The lifting cover of a 640 mm wide blot processor, 150 a year. It lets the user watch the tray, read the display and reach the small bottles while shut. Drying air leaves through its front.

x from the middle, y from the case front, z from the bench, in mm:
- Two hinge arms are bonded inside: flanges x = 273 to 305 each side, from (y 321, z 426) to (y 550, z 442).
- It rests on buffers at x = ±302.5, y = 6, z = 122.
- Side walls, outer faces x = ±310: upright edge at y = 69, then an arc of R330 about (y 336, z 26), then 8 degrees upward.
- A moving arm's hoses reach z = 309 at y = 179.
- Window pane: 532 × 118 × 3, bonded underneath.
- Display face: 96 wide, centred on x = 215, foot at (y 251, z 338), leaning back 25 degrees.
- The small bottles stand behind y = 513, x = -269 to 173, with caps up to z = 421; they are lifted out upward.
- Handle: M5 screws 120 apart at z = 140.

Lifting takes about 20 N at the handle. Wiped with detergent.

At 150 a year one raised forming tool is affordable and an injection mould this size isn't. So the hood is a single vacuum-formed ABS skin, 4 mm thick, trimmed on a router and painted.

The front is upright, and a straight upward pull would give it no draft. The tool therefore lies tilted by 26 degrees, which frees the front and the recess; the sides have 1 degree.

A recess sinks the window and display. Its ledge slopes 12 degrees, and the pane's underside clears the arm's hoses by about 5 mm. Its back wall leans 25 degrees, parallel to the display. The window opening is 514 × 100 mm, so the pane laps 9 mm all round.

The cheeks follow the side walls with a 4 mm gap. Behind y = 510 the top is open for the bottles. Air leaves by 35 slots, 7 mm wide, too narrow for a finger. A flared bead runs along the lower edge.

CAD program (CadQuery, mm):

```python
"""Hood. One vacuum-formed skin, trimmed on the router."""

import math
import cadquery as cq

SIDES = (-1, 1)
CLEAR = {2: 2.4, 2.5: 2.9, 3: 3.4, 4: 4.5, 5: 5.5, 6: 6.6, 8: 9}  # ISO 273 medium
INNER = 295  # half the width between the walls
DEPTH = 600
TOE_DEPTH = 69
WALL_ARC, WALL_R, WALL_SLOPE = (336, 26), 330, 8
HOOD_HALF, HOOD_WALL = 320, 4
HOOD_FRONT, HOOD_RIM = 4, 122
HOOD_ARC, HOOD_R, HOOD_SLOPE = (320, 79), 350, 4
HOOD_BACK, HOOD_TAIL, TAIL_INNER = 510, 558, 272
HOOD_PULL, HOOD_DRAFT = 26, 1  # the forming tool lies tilted by HOOD_PULL
HOOD_EDGE_R, KINK_R, RECESS_EDGE_R, RECESS_CORNER_R = 9, 12, 8, 4
BEAD_H, BEAD_OUT = 9, 3
CHEEK_GAP = 4
RECESS_Y, RECESS_Z, RECESS_HALF = 240, 335, 277
LEDGE_SLOPE, RECESS_LEAN, RECESS_FLARE = 12, 25, 3
WINDOW_W, WINDOW_L, WINDOW_BACK = 514, 100, 41  # WINDOW_BACK: down the ledge from the recess's back wall
DISPLAY_X, DISPLAY_W, DISPLAY_H, DISPLAY_UP = 215, 88, 70, 12  # DISPLAY_UP: up the back wall from the ledge
OPENING_BEVEL = 3
SLOTS, SLOT_W, SLOT_PITCH, SLOT_FOOT, SLOT_TOP = 35, 7, 15, 148, 227
SLOT_BEVEL, SLOT_END_BEVEL = 2, 0.3
SLOT_R, DISPLAY_R, WINDOW_R, TAIL_R = 2, 2.5, 3.5, 8  # routed corners
HANDLE_SPAN = 120
HANDLE_Z = 140


def sin(angle):
    return math.sin(math.radians(angle))


def cos(angle):
    return math.cos(math.radians(angle))


def tan(angle):
    return math.tan(math.radians(angle))


def polar(centre, radius, angle):
    return centre[0] + radius * cos(angle), centre[1] + radius * sin(angle)


def crown(centre, radius, slope, front, foot, back):
    """The side outline of wall and hood: upright at front, then an arc, then a slope that runs to back."""
    kink_angle = math.degrees(math.acos((front - centre[0]) / radius))
    kink = polar(centre, radius, kink_angle)
    middle = polar(centre, radius, (kink_angle + 90 + slope) / 2)
    crest = polar(centre, radius, 90 + slope)
    end = (back, crest[1] + (back - crest[0]) * tan(slope))
    return (
        cq.Sketch()
        .arc(kink, middle, crest)
        .segment(end)
        .segment((back, foot))
        .segment((front, foot))
        .close()
        .assemble()
    )


def rounded(width, length, radius):
    return cq.Sketch().rect(width, length).vertices().fillet(radius)


def beyond(origin, normal, offset):
    """A block that fills the space on the normal's side of a plane."""
    plane = cq.Plane(origin=origin, normal=normal)
    return cq.Workplane(plane).workplane(offset=offset).rect(2000, 2000).extrude(1000)


RIGHT = (1, 0, 0)
PULL = cq.Vector(0, -sin(HOOD_PULL), cos(HOOD_PULL))
LEDGE = cq.Plane((0, RECESS_Y, RECESS_Z), RIGHT, (0, -sin(LEDGE_SLOPE), cos(LEDGE_SLOPE)))
RECESS_BACK = cq.Plane((0, RECESS_Y, RECESS_Z), RIGHT, (0, -cos(RECESS_LEAN), sin(RECESS_LEAN)))
HOOD_TOP = cq.Plane((0, *polar(HOOD_ARC, HOOD_R, 90 + HOOD_SLOPE)), RIGHT, (0, -sin(HOOD_SLOPE), cos(HOOD_SLOPE)))
OPENINGS = [(LEDGE, 0, -WINDOW_BACK - WINDOW_L, WINDOW_W, WINDOW_L, WINDOW_R), (RECESS_BACK, DISPLAY_X, DISPLAY_UP, DISPLAY_W, DISPLAY_H, DISPLAY_R)]


def hood_bead(inset, foot):
    """The flare along the hood's lower edge."""
    section = rounded(2 * (HOOD_HALF - inset) - 0.8, 30, HOOD_EDGE_R - inset)
    sections = [
        section.moved(cq.Location((0, HOOD_FRONT - out + inset + 15, z)))
        for z, out in ((foot, BEAD_OUT), (HOOD_RIM + BEAD_H / 2 - inset / 3, BEAD_OUT), (HOOD_RIM + BEAD_H - inset / 3, -0.4))
    ]
    return cq.Workplane("XY").placeSketch(*sections).loft(ruled=True)


def hood_body(inset):
    """The hood as a full body, before trimming; with inset it is the room inside, and so the forming tool."""
    foot, back = HOOD_RIM - 60, HOOD_TAIL + 120

    corner = (RECESS_Y, RECESS_Z)
    recess = (
        cq.Workplane("YZ")
        .polyline([corner, polar(corner, 200, 90 - RECESS_LEAN), (-60, 520), polar(corner, 300, 180 + LEDGE_SLOPE)])
        .close()
    )
    if inset:
        recess = recess.offset2D(inset, "intersection")
    recess = recess.extrude(HOOD_HALF, both=True)
    for side in SIDES:
        inward = cq.Vector(-side * cos(RECESS_FLARE), -sin(RECESS_FLARE), 0) + PULL * (tan(RECESS_FLARE) * cos(RECESS_FLARE) ** 2 * 0.6)
        recess = recess.intersect(beyond((side * RECESS_HALF, RECESS_Y, RECESS_Z), inward, -inset))
    recess = recess.edges().filter(lambda e: e.Center().y > 0 and e.Center().z < 440).fillet(RECESS_CORNER_R + inset)

    outline = (
        crown(HOOD_ARC, HOOD_R - inset, HOOD_SLOPE, HOOD_FRONT + inset, foot, back)
        .vertices("<(1,-1,0)")
        .fillet(KINK_R - inset)
    )
    body = cq.Workplane("YZ").placeSketch(outline).extrude(HOOD_HALF + 20, both=True)
    for side in SIDES:
        outward = cq.Vector(side * cos(HOOD_DRAFT), 0, 0) + PULL * sin(HOOD_DRAFT)
        body = body.cut(beyond((side * HOOD_HALF, HOOD_FRONT, HOOD_RIM), outward, -inset))
    body = (
        body.edges()
        .filter(lambda e: abs(e.Center().x) > INNER and e.Center().z > foot + 1 and e.Center().y < back - 1)
        .fillet(HOOD_EDGE_R - inset)
        .cut(recess)
    )
    # the recess opens as a hole in the curved top, the largest cylinder
    top = max(body.faces("%CYLINDER").vals(), key=lambda f: f.Area())
    mouth = top.innerWires()[0].Edges()
    return (
        body.edges()
        .filter(lambda e: any(e.isSame(m) for m in mouth))
        .fillet(RECESS_EDGE_R - inset)
        .union(hood_bead(inset, foot))
    )


def cheek_cut():
    return crown(WALL_ARC, WALL_R + CHEEK_GAP, WALL_SLOPE, TOE_DEPTH - CHEEK_GAP, 0, DEPTH)


def slot_bevel():
    """What is taken off the bars round one vent slot; the hood's face is z = 0."""
    return (
        cq.Workplane("XY", origin=(0, 0, -SLOT_BEVEL - 0.2))
        .placeSketch(rounded(SLOT_W - 0.4, SLOT_TOP - SLOT_FOOT - 2 * (SLOT_BEVEL - SLOT_END_BEVEL) - 0.4, 0.3))
        .extrude(SLOT_BEVEL + 0.4, taper=-45)
    )


bevel = slot_bevel().val()
hood = hood_body(0).cut(hood_body(HOOD_WALL))
hood = hood.intersect(
    cq.Workplane("XY").box(800, HOOD_TAIL + 50, 500, centered=(True, False, False)).translate((0, -50, HOOD_RIM))
)
for side in SIDES:  # the cheeks follow the side walls
    hood = hood.cut(cq.Workplane("YZ", origin=(side * INNER, 0, 0)).placeSketch(cheek_cut()).extrude(side * 40))

# open over the bottles
tail = rounded(2 * TAIL_INNER, 100, TAIL_R).moved(
    cq.Location((0, (HOOD_BACK - HOOD_TOP.origin.y) / cos(HOOD_SLOPE) + 50, 5))
)
hood = hood.cut(cq.Workplane(HOOD_TOP).placeSketch(tail).extrude(-15))

for face, x, y, width, length, radius in OPENINGS:
    opening = rounded(width, length, radius).moved(cq.Location((x, y + length / 2, -OPENING_BEVEL)))
    hood = hood.cut(cq.Workplane(face).placeSketch(opening).extrude(-HOOD_WALL))
    hood = hood.cut(cq.Workplane(face).placeSketch(opening).extrude(OPENING_BEVEL + 0.2, taper=-45))

slots = (
    cq.Workplane("XZ", origin=(0, 0, (SLOT_FOOT + SLOT_TOP) / 2))
    .rarray(SLOT_PITCH, 1, SLOTS, 1)
    .rect(SLOT_W, SLOT_TOP - SLOT_FOOT)
    .extrude(-HOOD_FRONT - 3 * HOOD_WALL)
    .edges("|Y")
    .fillet(SLOT_R)
)
handle_holes = (
    cq.Workplane("XZ")
    .pushPoints([(side * HANDLE_SPAN / 2, HANDLE_Z) for side in SIDES])
    .circle(CLEAR[5] / 2)
    .extrude(-HOOD_FRONT - 3 * HOOD_WALL)
)
bevels = (
    cq.Workplane("XZ", origin=(0, HOOD_FRONT, (SLOT_FOOT + SLOT_TOP) / 2))
    .rarray(SLOT_PITCH, 1, SLOTS, 1)
    .eachpoint(lambda loc: bevel.moved(loc), True)
)
hood = hood.cut(slots).cut(handle_holes).cut(bevels)

result = hood
```
